- Closes the top of a desktop printer and ties its side walls; the mechanism below must stay visible.
- Datum: plate centre; x to the right seen from behind, y forward. The body is 440 deep, and rounded corner caps begin at x ±257.
- The print head stands up through the plate and sweeps x -197 to 186, y -119 to 158.
- M4 into the walls at (±212.5, ±184); M3 into the caps at (±248, ±174).
- Below hang two rod holders, 3.5 screws at (±178, -129) and (±200, -129), each with about 10 N sideways, and two 0.65 kg filament feeders, 3.5 screws at (±118, -213) and (±191, -213).
- An M5 adjusting stud passes at (170, -155).
- A screwdriver must reach belt screws at (0, -124.5) and (0, 194.5).
- Cap ledges lie 6 below the outside surface.
- Heated room; 300 a year.

The plate must be seen through and is flat, so I laser-cut it from clear acrylic. At 6 mm it comes flush with the caps.

It measures 514 x 440 mm. The opening runs from x -205 to 205 and from y -122 to 165. That leaves about 3 mm behind the head at its rearmost, 7 mm in front and 8 mm at the tighter side. The rear strip stays 98 mm wide, and that is where the feeders and rod holders hang.

An 8 mm notch in the opening's rear edge and an 8 mm hole near the front let the screwdriver down to the belt screws. The opening's corners have a 6 mm radius, because a sharp inside corner starts cracks in acrylic. All screw holes have clearance, so no thread cuts into the plate. The feeders' holes lie 7 mm from the rear edge, which leaves 5.1 mm of material behind them.

The model, in FreeCAD:

```python
"""Top plate."""

import FreeCAD as App
import Part
from FreeCAD import Vector

HALF_DEPTH = 220
PANEL = 6
WALL = 9
WALL_IN = 208
OPENING_X, OPENING_Y = 205, (-122, 165)
TOP_BOLT_Y = 184
CAP_X = 257
CAP_L = 92
CAP_SCREW_X = 248
CAP_Y = HALF_DEPTH - CAP_L / 2
X_BELT_Y = (-116, 186)
CLAMP_SCREW = 8.5
Z_ROD_X = 183
Z_ROD_Y = -137
Z_HOLDER_SCREWS = ((-5, 8), (17, 8))
Z_STOP = (170, -155)
FEEDER = (160, -227, 402)
HANGER_TOP_X = (-42, 31)
HANGER_Y = 14
M3_CLEAR = 3.4
M4_CLEAR = 4.5
CLEAR = {2.2: 2.4, 2.9: 3.2, 3.5: 3.8}
SIDES = (-1, 1)


def patch(us, vs, radius):
    box = Part.makeBox(us[1] - us[0], vs[1] - vs[0], PANEL, Vector(us[0], vs[0], 0))
    return box.makeFillet(radius, [e for e in box.Edges if e.BoundBox.ZLength > PANEL / 2])


def about(middle, half):
    return (middle - half, middle + half)


def corners(middle, du, dv):
    return [(middle[0] + a * du, middle[1] + b * dv) for a in SIDES for b in SIDES]


def drilled(panel, holes, thickness):
    """Holes through a panel: (x, y, diameter, tapped)."""
    return panel.cut([Part.makeCylinder(d / 2, thickness, Vector(x, y, 0)) for x, y, d, _ in holes])


TOP_BOLTS = corners((0, 0), WALL_IN + WALL / 2, TOP_BOLT_Y)
CAP_TOP_SCREWS = corners((0, 0), CAP_SCREW_X, CAP_Y)
HOLDER_TOP_SCREWS = [(side * (Z_ROD_X + dx), Z_ROD_Y + dy) for side in SIDES for dx, dy in Z_HOLDER_SCREWS]
HANGER_TOP_SCREWS = [(side * (FEEDER[0] + dx), FEEDER[1] + HANGER_Y) for side in SIDES for dx in HANGER_TOP_X]
TOP_HOLES = ([(*p, M4_CLEAR, False) for p in TOP_BOLTS] + [(*p, M3_CLEAR, False) for p in CAP_TOP_SCREWS]
             + [(*p, CLEAR[3.5], False) for p in HOLDER_TOP_SCREWS + HANGER_TOP_SCREWS] + [(*Z_STOP, 5.5, False)])

top = patch(about(0, CAP_X), about(0, HALF_DEPTH), 1.5)
top = top.cut(patch(about(0, OPENING_X), OPENING_Y, 6))
# a notch and a hole let the driver at the X belts' clamps
top = top.cut(patch(about(0, 4), (X_BELT_Y[0] - CLAMP_SCREW - 4, 0), 2))
top = top.cut(Part.makeCylinder(8 / 2, PANEL, Vector(0, X_BELT_Y[1] + CLAMP_SCREW, 0)))
top = drilled(top, TOP_HOLES, PANEL)

result = top
Part.show(result)
```
